The sensor head of a driverless truck must come off for repair and go back in exactly the same pose. Design the end piece that closes its steel post and receives the head. The post is a tube of 101.6 mm outside and 4 mm wall. The head stands on a 6 mm steel disc, held by four M8 x 20 screws on a 74 mm circle at 0, 90, 180 and 270 degrees, and located by two 8 mm dowels on the same circle at 45 and 225 degrees. Cables need a 32 mm passage on the axis. A shove on the head can put 200 N m on the joint. One per truck makes 120 a year.

The joint needs a flat seat, threads and two accurate dowel holes, which the 4 mm tube wall can't offer. A turned S235 cap gives them and welds readily to the tube.

The cap is 101.6 mm across, flush with the tube, and 20 mm thick. A 93 mm spigot, 6 mm long, drops into the 93.6 mm bore and centres it for welding. The screws reach 14 mm into it past the disc. Even if one screw resisted the whole shove across the circle, it would carry 200 N m / 74 mm = 2.7 kN, which is light for M8.

The dowel holes are reamed to 7.97 mm, so the 8 mm dowels stay in the cap when the head lifts off. Threads and dowel holes are cut after welding, so heat can't shift them. The 32 mm bore has its edges broken by 0.5 mm for the cables.

CAD program (build123d, mm):

```python
"""Post cap."""

import math
from build123d import *

PEG_HOLE = 7.97
POST_D = 101.6
POST_WALL = 4
POST_CAP_H = 20
POST_PCD = 74
POST_BORE = 32
ON_FLOOR = (Align.CENTER, Align.CENTER, Align.MIN)


def polar(r, angle, centre=(0, 0)):
    return (centre[0] + r * math.cos(math.radians(angle)), centre[1] + r * math.sin(math.radians(angle)))


def bolt_circle(d, count, start=0, centre=(0, 0)):
    return [polar(d / 2, start + 360 * k / count, centre) for k in range(count)]


def outline(corners, plane=Plane.XY):
    """A sketch through corners (x, y) or (x, y, radius)."""
    turning = sum(a[0] * b[1] - b[0] * a[1] for a, b in zip(corners, [*corners[1:], corners[0]]))
    with BuildSketch(plane) as sketch:
        Polygon(*[c[:2] for c in (corners if turning > 0 else corners[::-1])], align=None)
        for c in corners:
            if len(c) > 2 and c[2]:
                fillet(sketch.vertices().sort_by_distance((c[0], c[1], 0))[0], c[2])
    return sketch.sketch


def boss(d, z0, z1, at=((0, 0),), plane=Plane.XY, mode=Mode.ADD):
    with Locations(*[plane.location * Pos(x, y, min(z0, z1)) for x, y in at]):
        Cylinder(d / 2, abs(z1 - z0), align=ON_FLOOR, mode=mode)


def holes(d, z0, z1, at=((0, 0),), plane=Plane.XY):
    boss(d, z0, z1, at, plane, Mode.SUBTRACT)


def turned_outline(steps, edge):
    """(radius, z) along a shaft of steps (diameter, from, to), its outer corners broken by edge."""
    points = []
    for k, (d, z0, z1) in enumerate(steps):
        before, after = steps[k - 1][0] if k else 0, steps[k + 1][0] if k + 1 < len(steps) else 0
        points += [(d / 2 - edge, z0), (d / 2, z0 + edge)] if before < d - 4 * edge else [(d / 2, z0)]
        points += [(d / 2, z1 - edge), (d / 2 - edge, z1)] if after < d - 4 * edge else [(d / 2, z1)]
    return points


def turn(steps, bore=0, edge=1):
    z0, z1 = steps[0][1], steps[-1][2]
    inside = [(bore / 2 + edge, z1), (bore / 2, z1 - edge), (bore / 2, z0 + edge), (bore / 2 + edge, z0)] if bore else [(0, z1), (0, z0)]
    revolve(outline([*turned_outline(steps, edge), *inside], Plane.XZ), Axis.Z)


POST_CAP = [(POST_D - 2 * POST_WALL - 0.6, -6, 0), (POST_D, 0, POST_CAP_H)]
NECK_DOWELS = bolt_circle(POST_PCD, 2, 45)

with BuildPart() as part:
    turn(POST_CAP, POST_BORE, 0.5)
    holes(8, POST_CAP[0][1], POST_CAP_H, bolt_circle(POST_PCD, 4))
    holes(PEG_HOLE, POST_CAP[0][1], POST_CAP_H, NECK_DOWELS)

result = part.part
```
